This is the end piece of a monocular, next to the user's eye. Zero is the face of the focus ring that it clamps; rearward is positive.

The focus ring is 30.8 mm outside. Its clamping face lies between 28 and 30.4 mm diameter. A 27.9 mm spigot continues to 9.3 mm and holds three set screws at 7.3 mm, which should be hidden. The lens carrier ends in a male M17.5 × 0.5 thread from 10.6 to 13.2 mm. The middle of the hollow eye lens lies at 9.2 mm, and its opening flares to 15 mm at 13.2 mm. Users must be able to wipe the lens. Every millimetre between eye and lens costs field, so end before 17 mm, yet protect the glass.

At the focus stop the ring can push the sleeve rearward with 1,600 N. Rain and skin contact are normal. Build rate: 500 a year.

The sleeve is a nut and an eye rim in one turned piece of 6061-T6, tumbled and anodised black.

A web 3.6 mm thick carries the M17.5 thread. It starts at 9.6 mm, 0.3 mm behind the ring's spigot, so tightening clamps the ring's face and not the spigot's end. With 2.6 mm engaged, and half the thread's cylinder taken as metal, 1,600 N gives 1,600/69 = 23 MPa in shear.

In front of the web a 28 mm bore slides over the spigot and covers the screws, with a 1.4 mm wall. The outside starts flush with the ring at 30.8 mm and widens to 33 mm.

The rim ends at 14.8 mm, which puts the lens 5.6 mm below it: out of harm's way but close to the eye. A shallow cup, 29 to 30 mm wide, lets a cloth reach the glass. The rim's edges are broken by 0.4 mm for the skin.

CAD program (FreeCAD, mm):

```python
"""Eye sleeve."""

import FreeCAD as App
import Part
from FreeCAD import Vector

EDGE, SEAM = 0.3, 0.2  # end clearance, and the front edge's break
STROKE_IN, STROKE_OUT = 4.6, 2.6  # from 0 dioptres
STROKE = STROKE_IN + STROKE_OUT
FOCUS_L = 7
SHOULDER_Z = 40.5
NUT_Z = 40
LIP_Z = NUT_Z + FOCUS_L + STROKE  # the carrier's outer stop
MOVING_CORD = 1.5
MOVING_SEAL_BORE = 19.5
PURGE_Z = LIP_Z + 1.8
BARREL_SEAL_GROOVE = (MOVING_SEAL_BORE + 2 * MOVING_CORD, PURGE_Z + 2, 2)
BARREL_L = BARREL_SEAL_GROOVE[1] + 3
BAND_D = 30.8
BAND_TO = 15.5
SLEEVE_BORE = 28
SKIRT_L = BARREL_L - SHOULDER_Z + EDGE
RING_L = SKIRT_L + 4
SLEEVE_END_D, SLEEVE_L, SLEEVE_RIM = 33, 14.8, 0.4
WEB_FROM, WEB_TO, CUP_D, END_THREAD_D = RING_L - BAND_TO + EDGE, 13.2, 30, 17.5
SLEEVE_OUT = [(BAND_D - 2 * SEAM, 0), (BAND_D, SEAM), (SLEEVE_END_D, SLEEVE_L - SLEEVE_RIM),
              (SLEEVE_END_D - 2 * SLEEVE_RIM, SLEEVE_L)]
SLEEVE_FRONT_IN = [(SLEEVE_BORE, 0), (SLEEVE_BORE, WEB_FROM), (END_THREAD_D, WEB_FROM)]
SLEEVE_REAR_IN = [(END_THREAD_D, WEB_TO), (CUP_D - 1, WEB_TO), (CUP_D, SLEEVE_L - SLEEVE_RIM),
                  (CUP_D + 2 * SLEEVE_RIM, SLEEVE_L)]


def section(outside, inside):
    """Half section of a turned piece."""
    points = [Vector(d / 2, 0, z) for d, z in outside + inside[::-1]]
    return Part.Face(Part.makePolygon(points + points[:1]))


sleeve = section(SLEEVE_OUT, SLEEVE_FRONT_IN + SLEEVE_REAR_IN).revolve(Vector(0, 0, 0), Vector(0, 0, 1), 360)

result = sleeve
Part.show(result)
```
